We need 100,000 of these gears a year, one for each driven wheel of a small indoor robot. The gear sits on the wheel's axle and takes the motor's torque: 0.02 N m in normal running, 0.08 N m with the wheel stalled, both ways.

Measure along the axle from the face of its collar. The axle is 2.95 mm steel, knurled at the gear's seat, with a 0.2 mm cone at the collar; the gear goes on from the far end. A bush flange faces it at 6.8 mm. The driving pinion is acetal, with 22 teeth, module 0.6, 25° pressure angle. Its teeth span 0.3 to 5.3 mm, and its axis lies 15 mm from the axle. The floor of the housing is 11.2 mm below the axle. Some hair and dust will get in, and nobody will grease it again.

Centres of 15 mm and a 22-tooth pinion of module 0.6 leave 28 teeth. The outside radius is then 9 mm, 2.2 mm clear of the floor.

PA6 runs against the acetal pinion, as unlike plastics wear each other less when dry. Moulding gives teeth and hub in one shot, with all teeth in one mould half.

At stall the tooth force is 0.08 / 0.0084 = 9.5 N. Over a 5 mm face that is 9.5 / (5 × 0.6 × 0.4), about 8 MPa at the root.

A 3 mm deep recess leaves a 2 mm web and a rim of about 1.5 mm, so the piece cools evenly. The 6 mm hub runs through to both sides and fills the axle from the collar to 0.2 mm short of the bush, so the gear cannot wander. Its 2.87 mm bore presses onto the knurl. The lead-in at the collar end starts the press and then clears the collar's cone.

The part in FreeCAD (millimetres):

```python
"""Axle gear. z = 0 is the face of the teeth away from the collar; z runs toward the collar, whose face lies at z = 5.3.

GEAR_X and COLLAR_FROM are the distances of these two faces from the robot's middle.
"""

import math

import FreeCAD as App
import Part
from FreeCAD import Vector

DRAFT = 1
LEAD_IN = 0.3
AXLE_D = 2.95
PRESS_FIT = 0.08
COLLAR_FROM = 22.8
MODULE, BACKLASH, PRESSURE_ANGLE = 0.6, 0.12, 25
AXLE_TEETH = 28
GEAR_X = 17.5
GEAR_W = 5
GEAR_HUB_D = 6
GEAR_HUB_L = 1.3


def boss(d, root, tip, draft=DRAFT):
    """A drafted boss or core pin from the level root to the level tip, d across at its tip."""
    height = abs(tip - root)
    foot = d / 2 + height * math.tan(math.radians(draft))
    return Part.makeCone(foot, d / 2, height, Vector(0, 0, root), Vector(0, 0, tip - root))


def bore(d, mouth, floor, lead_in=LEAD_IN):
    """A cored hole from the level mouth to the level floor, with a lead-in at its mouth."""
    r, way = d / 2, math.copysign(lead_in, floor - mouth)
    axis = Vector(0, 0, way)
    cone = Part.makeCone(r + lead_in, r, lead_in, Vector(0, 0, mouth), axis)
    pin = Part.makeCylinder(r, abs(floor - mouth) - lead_in, Vector(0, 0, mouth + way), axis)
    return pin.fuse(cone)


def teeth_face(teeth):
    """The outline of an involute spur gear, with a tooth on its x axis."""
    pitch = MODULE * teeth / 2
    base, tip, root = pitch * math.cos(math.radians(PRESSURE_ANGLE)), pitch + MODULE, pitch - 1.25 * MODULE

    def involute(r):
        angle = math.acos(min(base / r, 1))
        return math.degrees(math.tan(angle) - angle)

    def half(r):
        return 90 / teeth - math.degrees(BACKLASH / 4 / pitch) + involute(pitch) - involute(r)

    def point(r, angle):
        return Vector(r * math.cos(math.radians(angle)), r * math.sin(math.radians(angle)), 0)

    edges = []
    for middle in (k * 360 / teeth for k in range(teeth)):
        rise, fall = ([point(r, middle + side * half(r)) for r in (root, pitch, tip)] for side in (-1, 1))
        edges += [
            Part.Arc(*rise).toShape(),
            Part.Arc(rise[2], point(tip, middle), fall[2]).toShape(),
            Part.Arc(*fall[::-1]).toShape(),
            Part.Arc(fall[0], point(root, middle + 180 / teeth), point(root, middle + 360 / teeth - half(root))).toShape(),
        ]
    return Part.Face(Part.Wire(edges))


gear = teeth_face(AXLE_TEETH).extrude(Vector(0, 0, GEAR_W))
gear = gear.cut(Part.makeCylinder(MODULE * AXLE_TEETH / 2 - 2.2, GEAR_W - 2, Vector(0, 0, 2)))
gear = gear.fuse(boss(GEAR_HUB_D, 2, COLLAR_FROM - GEAR_X))
gear = gear.fuse(boss(GEAR_HUB_D, 0, -GEAR_HUB_L)).removeSplitter()
gear = gear.cut(bore(AXLE_D - PRESS_FIT, COLLAR_FROM - GEAR_X, -GEAR_HUB_L)).removeSplitter()

result = gear
Part.show(result)
```
